A label feeder needs an upright backbone that carries its working parts on one side and its motor on the other; 120 a year. Positions are (y, z), from the machine's front and the table's top. The motor has a 42 mm square face, a 22 mm pilot and M3 threads on a 31 mm square, at (140, 25). Its roller pulls the label strip; allow for the motor's full 55 N. M5 screws hold three 12 mm guide pins, 50 mm long, at (85, 86), (162, 88) and (184, 59.5). A peeling edge takes M3 screws at (166, 47) and (178, 48), and a label table M4 screws at (216, 45) and (232, 45). A lever pivots on an M5 thread at (122, 55), flat against the plate; the M5 screw of its pinch roller, at (122, 25), stands 1.6 mm into the plate and swings 3.9 mm towards the front. The lever's spring seat and a sensor take M3 at (143, 64), (143, 82), (54, 78) and (70, 78), its catch M8 at (118, 88). M5 screws come up from the table at y 58 and 225.

Everything that guides the strip has to stay square to one face, so a single flat plate carries it all. I choose 10 mm 6061. That thickness takes the M5 threads from below in its edge, with 2.5 mm of metal on each side, and gives the cantilevered pins a broad face to pull against.

The outline is laser-cut, 200 mm long and 98 high at the front, stepping down to 56 at the rear, where the label table is fixed. The holes are drilled on the mill, because their positions set the strip's path. The lower edge, on which the plate stands, is cut 1 mm long and milled square to the working face: a laser can leave 0.2 mm of slant across 10 mm, which would lean the plate's top by 2 mm. The motor's pilot hole is 22.2 mm, and its four screw heads sink 3.5 mm into the working side, clear of the lever, which lies over one of them. The table screws stand 167 mm apart, near the two ends. The strip comes up from under the table and pulls at the middle of the pins, 25 mm out from the plate, so it tips the plate over the edge of its foot, 5 mm from the screws: 55 × 25 / 5 = 275 N on the two together, where each M5 clamps with some 5 kN. The plate is anodised.

The model, in build123d:

```python
"""Feeder plate."""

import math
from functools import cache
from build123d import *

NEMA = 15.5
FEEDER_T, FEEDER_FEET = 10, (58, 225)
FEEDER_SIDE = [(45, 0), (245, 0), (245, 56, 6), (205, 56, 10), (168, 98, 10), (45, 98, 10)]
PINS = [(85, 86), (162, 88), (184, 59.5)]
PEEL_SCREWS = [(166, 47), (178, 48)]
PLATFORM_SCREWS = [(216, 45), (232, 45)]
CAPSTAN = (140, 25)
CAPSTAN_D = 20
PINCH_D = 16
PINCH_Y = CAPSTAN[0] - (CAPSTAN_D + PINCH_D) / 2
LEVER_Z = 55
SEAT_SCREWS = [(143, 64), (143, 82)]
CATCH = (118, 88)
AMPLIFIER_SCREWS = [(54, 78), (70, 78)]
PITCH = {2.5: 0.45, 3: 0.5, 4: 0.7, 5: 0.8, 6: 1, 8: 1.25, 10: 1.5, 16: 2}
CLEAR = {2.5: 2.9, 3: 3.4, 4: 4.5, 5: 5.5, 6: 6.6, 8: 9}
CAP = {2.5: 4.5, 3: 5.5, 4: 7, 5: 8.5, 6: 10, 8: 13}
X, Y, Z = Vector(1, 0, 0), Vector(0, 1, 0), Vector(0, 0, 1)
ADD, CUT, UPRIGHT = Mode.ADD, Mode.SUBTRACT, (Align.CENTER, Align.CENTER, Align.MIN)
PM = (-1, 1)


def at(point, way=Z, across=None):
    """A place whose z points along way."""
    return Plane(origin=point, z_dir=way, x_dir=across or (Y if abs(Vector(way).X) > 0.9 else X)).location


def holes(d, points, way, depth):
    with Locations(*[at(p, way) for p in points]):
        Cylinder(d / 2, depth, align=UPRIGHT, mode=CUT)


def tapped(m, points, way, depth):
    """Blind threads, drilled four pitches deeper."""
    holes(m, points, way, depth)
    holes(round(m - PITCH[m], 2), points, way, depth + 4 * PITCH[m])


def counterbored(m, points, way, depth, sink):
    holes(CLEAR[m], points, way, depth)
    holes(CAP[m] + 1, points, way, sink)


def outline(corners):
    """A face in XY through corners (u, v) or (u, v, radius)."""
    points, runs = [Vector(*c[:2]) for c in corners], []
    for k, (p, c) in enumerate(zip(points, corners)):
        if len(c) == 2:
            runs.append([p])
            continue
        a, b = (points[k - 1] - p).normalized(), (points[(k + 1) % len(points)] - p).normalized()
        half = math.acos(a.dot(b)) / 2
        runs.append([p + a * (c[2] / math.tan(half)), p + (a + b).normalized() * (c[2] / math.sin(half) - c[2]), p + b * (c[2] / math.tan(half))])
    edges = []
    for run, following in zip(runs, runs[1:] + runs[:1]):
        if len(run) == 3:
            edges.append(Edge.make_three_point_arc(*run))
        if (following[0] - run[-1]).length > 1e-6:
            edges.append(Edge.make_line(run[-1], following[0]))
    return Face(Wire(edges))


def prism(face, axis, span, mode=ADD):
    """Extrudes a section along an axis: across "x" it is drawn in (y, z), across "y" in (x, z), across "z" in (x, y)."""
    low, high = span if isinstance(span, tuple) else (-span / 2, span / 2)
    plane, way = {"x": (Plane.YZ.offset(low), X), "y": (Plane.XZ.offset(-low), Y), "z": (Plane.XY.offset(low), Z)}[axis]
    extrude(plane * face, amount=high - low, dir=way, mode=mode)


def four(a, b):
    return [(i * a, j * b) for i in PM for j in PM]


@cache
def make_feeder_plate():
    with BuildPart() as plate:
        prism(outline(FEEDER_SIDE), "x", (0, FEEDER_T))
        on = lambda points: [(0, y, z) for y, z in points]
        holes(22.2, on([CAPSTAN]), X, FEEDER_T)  # NEMA 17
        counterbored(3, on([(CAPSTAN[0] + y, CAPSTAN[1] + z) for y, z in four(NEMA, NEMA)]), X, FEEDER_T, 3.5)
        for d, points in ((CLEAR[5], PINS), (CLEAR[3], PEEL_SCREWS), (CLEAR[4], PLATFORM_SCREWS), (5, [(PINCH_Y, LEVER_Z)]), (3, SEAT_SCREWS + AMPLIFIER_SCREWS), (8, [CATCH])):
            holes(d, on(points), X, FEEDER_T)
        holes(10.5, on([(PINCH_Y - 2, CAPSTAN[1])]), X, FEEDER_T)  # room for the end of the pinch roller's screw as the lever swings
        tapped(5, [(FEEDER_T / 2, y, 0) for y in FEEDER_FEET], Z, 11)
    return plate.part


result = make_feeder_plate()
```
